Cover wanted for the side of a robot's lower arm, over the screws of the elbow gear. It keeps dust and fingers out, and comes off for service.

Datum: the elbow axis, in the plane of the arm's machined rim; x forward, z up along the arm. The rim's outer edge has a radius of 68 mm about (0, 0) and (0, -56), narrows to 39 mm about (-21, -186), and is hollowed in front by a 64 mm radius about (86, -185).

M4 threads in the arm: (0, 61), (±58, 19), (-59, -68), (61, -63), (-54, -163), (19, -161), (-50, -200), (8, -200).

Inside, a boss stands 12 mm above the rim, tapering from a 50 mm radius about (0, 0) to 22 mm about (-21, -173), and screw heads on a 77 mm circle reach 18 mm. The cover may stand out 30 mm at most. It gets knocks from hands and tools, but carries no load. 20 a year.

The gear's screw heads set the depth. The cover stands out 25 mm with a 3 mm wall, so its inside lies 22 mm above the rim, 4 mm clear of them. Towards the face the outline shrinks smoothly, by 9 mm round the elbow and 34 mm at the lower end. This gives a crowned shape without a sharp edge to catch sleeves or cables.

All nine threads lie inside the rim, under the crown. At each, a sunk boss comes down to the rim and is webbed to the nearest wall. The M4 x 12 screws sit at its bottom on 5 mm of plastic, with their heads sunk, and clamp straight onto the metal. Seven of them have cap heads. At the two lowest, at (-50, -200) and (8, -200), the crown draws in so fast that the pockets break out through its flank, and 4 mm high cap heads would stand about 1 mm out of it, where they can catch a sleeve. These two are M4 x 12 button-head screws, whose 2.2 mm heads stay inside. They take a 2.5 mm key, the other seven a 3 mm one. Their heads are 7.6 mm wide in 8 mm pockets, so these two pockets are kept free of paint.

Nine deep pockets in a curved shell would need a costly mould, and 20 a year don't pay for one. The cover is printed in PA12 powder, which needs no supports inside and is tough enough for knocks, and then painted.

CAD program (build123d, mm):

```python
"""Elbow gear cover, in the lower arm's frame: the elbow axis lies at x = 0, z = 448, the rim at y = -80, and the cover stands out toward -y."""

import math
from dataclasses import dataclass, replace
from build123d import *

Y = Vector(0, 1, 0)
Z = Vector(0, 0, 1)
LEAD = 0.5  # lead-in chamfer
COVER_WALL = 3
WASHERS = {4: (4.3, 12, 1.6), 5: (5.3, 15, 2), 12: (13, 24, 2.5)}
PITCH = {3: 0.5, 4: 0.7, 5: 0.8, 6: 1, 8: 1.25, 10: 1.5, 12: 1.75, 16: 2}
CLEAR = {3: 3.4, 4: 4.5, 5: 5.5, 6: 6.6, 8: 9, 10: 11, 12: 13.5, 16: 18}
COUNTERBORE = {3: 6.5, 4: 8, 5: 10, 6: 11, 8: 15, 10: 18, 12: 20}
ARM_L = 448
FORK_RIM = 80
FORK_FACE = 105
NECK_X = -21
ELBOW_COVER_ROWS = [(FORK_RIM, 2, 262), (92, 3.5, 271), (101, 7, 280), (FORK_FACE, 11, 287)]


@dataclass(frozen=True)
class Holes:
    """Equal holes, from their mouths against `out`. how: drill, sink (flat floor), ream, tap, bore (milled), seat (a fit with a lead-in)."""

    spots: list
    out: Vector
    d: float
    depth: float
    how: str = "drill"
    through: bool = False
    fine: float = 0

    @property
    def pitch(self):
        return self.fine or PITCH[self.d]


@dataclass(frozen=True)
class Flat:
    """A milled face, pocket or window: the box between two corners, open toward `out`, with corners of radius r."""

    lo: tuple
    hi: tuple
    out: Vector
    r: float = 0


@dataclass(frozen=True)
class Groove:
    """A milled slot along an arc, from its start about the axis `out` through its centre."""

    centre: Vector
    start: Vector
    out: Vector
    angle: float
    width: float
    depth: float


@dataclass(frozen=True)
class Screws:
    """A screwed joint: where the heads bear, the way they face, and how much they pass through before their thread."""

    spots: list
    out: Vector
    m: int
    length: int
    grip: float
    kind: str = "Screw"

    def at(self, place):
        return replace(self, spots=[point(place, p) for p in self.spots], out=turned(place, self.out))

    def level(self, rise):
        return [Vector(p) + self.out * rise for p in self.spots]

    def clear(self, sink=0):
        shanks = [Holes(self.level(0), self.out, CLEAR[self.m], self.grip, through=True)]
        return shanks + [Holes(self.level(sink), self.out, COUNTERBORE[self.m], sink, "sink")] * bool(sink)

    def slots(self, sink, travel):
        """Counterbored slots along x, for screws on washers that face up."""
        _, washer, t = WASHERS[self.m]
        steps = ((washer / 2 + 0.5, t), (CLEAR[self.m] / 2 + 0.25, self.grip + 1))
        return [Flat(p - (r + travel, r, depth), p + (r + travel, r, sink), Z, r - 0.1) for r, depth in steps for p in self.level(0)]

    def tapped(self, through=0):
        return [Holes(self.level(-self.grip), self.out, self.m, through or self.length - self.grip + 2 * PITCH[self.m], "tap", bool(through))]


def point(place, p):
    return (place * Pos(Vector(p))).position


def turned(place, way):
    return point(place, way) - place.position


def both(v):
    return (-v, v)


ELBOW_COVER_SPOTS = [(0, 509), (-58, 467), (58, 467), (-59, 380), (61, 385), (-54, 285), (19, 287), (-50, 248), (8, 248)]  # the last two take button heads, which stay inside the flank
ELBOW_COVER_SCREWS = {k: Screws([(x, k * (FORK_RIM + 5), z) for x, z in ELBOW_COVER_SPOTS], Y * k, 4, 12, 5) for k in both(1)}


def revolved(profile):
    """A solid of revolution about z, from (radius, z) corners."""
    return Solid.revolve(Face(Wire.make_polygon([(r, 0, z) for r, z in profile])), 360, Axis.Z)


def block(lo, hi, mode=Mode.ADD, r=0, along=Z):
    box = Solid.make_box(*(Vector(hi) - Vector(lo)), Plane(lo))
    add(box.fillet(r, box.edges().filter_by(Axis((0, 0, 0), along))) if r else box, mode=mode)


def machine(cuts):
    """Cuts a list of machined features from the part being built."""
    for cut in cuts:
        if isinstance(cut, Flat):
            block(cut.lo, cut.hi, Mode.SUBTRACT, cut.r, cut.out)
            continue
        if isinstance(cut, Groove):
            with BuildSketch(Plane(cut.centre, cut.start - cut.centre, cut.out), mode=Mode.PRIVATE) as slot:
                SlotArc(Edge.make_circle((cut.start - cut.centre).length, start_angle=0, end_angle=cut.angle), cut.width)
            extrude(slot.sketch, cut.depth, -cut.out, mode=Mode.SUBTRACT)
            continue
        r = cut.d / 2
        mouth = [(0, 0), (r + LEAD, 0), (r, -LEAD)] if cut.how == "seat" else [(0, 0), (r, 0)]
        floor = [(r, -cut.depth), (0, -cut.depth)]
        if cut.how == "tap" and not cut.through:
            core, end = r - cut.pitch / 2, -cut.depth - 2 * cut.pitch
            floor = [(r, -cut.depth), (core, -cut.depth), (core, end), (0, end)]
        with Locations(*[Plane(p, z_dir=cut.out) for p in cut.spots]):
            add(revolved(mouth + floor), mode=Mode.SUBTRACT)


def wrapped(circles, y=0):
    """The side view that wraps a chain of circles (x, z, radius) anticlockwise; a negative radius is a hollow."""
    runs = []
    for (x0, z0, r0), (x1, z1, r1) in zip(circles, circles[1:] + circles[:1]):
        a = math.atan2(z1 - z0, x1 - x0) - math.acos((r0 - r1) / math.hypot(x1 - x0, z1 - z0))
        runs.append((a, Vector(x0 + r0 * math.cos(a), y, z0 + r0 * math.sin(a)), Vector(x1 + r1 * math.cos(a), y, z1 + r1 * math.sin(a))))
    edges = []
    for (x, z, r), (a0, _, start), (a1, end, onward) in zip(circles, runs[-1:] + runs, runs):
        a = a0 + (a1 - a0) % math.tau / 2 if r > 0 else a0 - (a0 - a1) % math.tau / 2
        edges += [Edge.make_three_point_arc(start, (x + r * math.cos(a), y, z + r * math.sin(a)), end), Edge.make_line(end, onward)]
    return Face(Wire(edges))


def inset(circles, by):
    return [(x, z, r - by) for x, z, r in circles]


def layers(sections, mode=Mode.ADD):
    """A smooth body through side views (y, circles)."""
    add(Solid.make_loft([wrapped(circles, y).outer_wire() for y, circles in sections]), mode=mode)


def paddle(rows, side=1):
    return [(side * y, inset([(0, ARM_L, 70), (NECK_X, tail, 41), (86, tail / 2 + 132, -62), (0, 392, 70)], by)) for y, by, tail in rows]


def spare_bosses(screws, rim):
    """Takes from a cover's room a boss round each screw, webbed to the nearest wall."""
    r = COUNTERBORE[screws.m] / 2 + 2.5
    for spot in screws.level(-screws.grip):
        place = Plane(spot - screws.out * 6, rim.closest_points(spot)[0] - spot, screws.out) * Rot(90, 0, 0)
        extrude(place * wrapped([(0, 0, r), (20, 0, r + 8)]), 70, screws.out, mode=Mode.SUBTRACT)


sections = paddle(ELBOW_COVER_ROWS, -1)
screws = ELBOW_COVER_SCREWS[-1]

side = screws.out.Y
(rim, first), (face, _) = sections[0], sections[-1]
inner = [(rim - side, first), sections[1], (face - side * COVER_WALL, sections[-1][1])]
with BuildPart() as room:
    layers([(y, inset(circles, by)) for (y, circles), by in zip(inner, (COVER_WALL, COVER_WALL + 1, 1.5))])
    spare_bosses(screws, wrapped(first, rim).outer_wire())
with BuildPart() as cover:
    layers(sections)
    add(room.part, mode=Mode.SUBTRACT)
    machine(screws.clear(35))

result = cover.part
```
